The upper end of a servo's 1.99 mm gear pin is held in a cover of glass-filled nylon, and at stall it pushes sideways there with about 330 N. Design the piece between pin and cover. Z = 0 is the face towards the gears, and the pin reaches Z = 2.1. The cover's boss is 6.4 mm across, with depth for 2.5 mm. The pin is already fixed at its other end when the cover is lowered blind over it. A steel pinion turning at up to 186 rpm may rise and rub on the Z = 0 face, in grease. Make 100,000 a year.

Directly on the nylon, the pin would press with 330 / (2 x 2.1) = 79 MPa. A sleeve 4 mm outside, which bears on 1.8 mm of its length beside its end chamfer, lowers that to 330 / (4 x 1.8) = 46 MPa. I turn it from brass C360, which runs well against a steel pinion.

The bore is 2.0 mm, because the cover has to slide over a pin that is already in place. A 0.2 mm countersink at Z = 0 finds the pin's end.

A flange, 5 mm across and 0.3 mm thick, gives the pinion a metal face to rub on and stops the bush at its depth. The body is 2.1 mm long behind the flange, so the whole piece takes 2.4 of the 2.5 mm. Its far end has a 0.3 mm chamfer for pressing it into the boss, whose hole should be about 0.04 mm smaller than the body.

CAD program (build123d, mm):

```python
"""Bush."""

from collections import namedtuple
from build123d import *

LEAD_IN = 0.3
Bush = namedtuple("Bush", "bore outside flange")
COVER_BUSH = Bush(2, 4, 5)
BUSH_L = 2.1
BUSH_FLANGE_T = 0.3
EDGE_BREAK = 0.2
BOTTOM = (Align.CENTER, Align.CENTER, Align.MIN)
size = COVER_BUSH

with BuildPart() as bush:
    Cylinder(size.flange / 2, BUSH_FLANGE_T, align=BOTTOM)
    Cylinder(size.outside / 2, BUSH_FLANGE_T + BUSH_L, align=BOTTOM)
    chamfer(bush.edges().sort_by(Axis.Z)[-1], LEAD_IN)
    Hole(size.bore / 2)
    Cone(size.bore / 2 + EDGE_BREAK, size.bore / 2, EDGE_BREAK, align=BOTTOM, mode=Mode.SUBTRACT)

result = bush.part
```
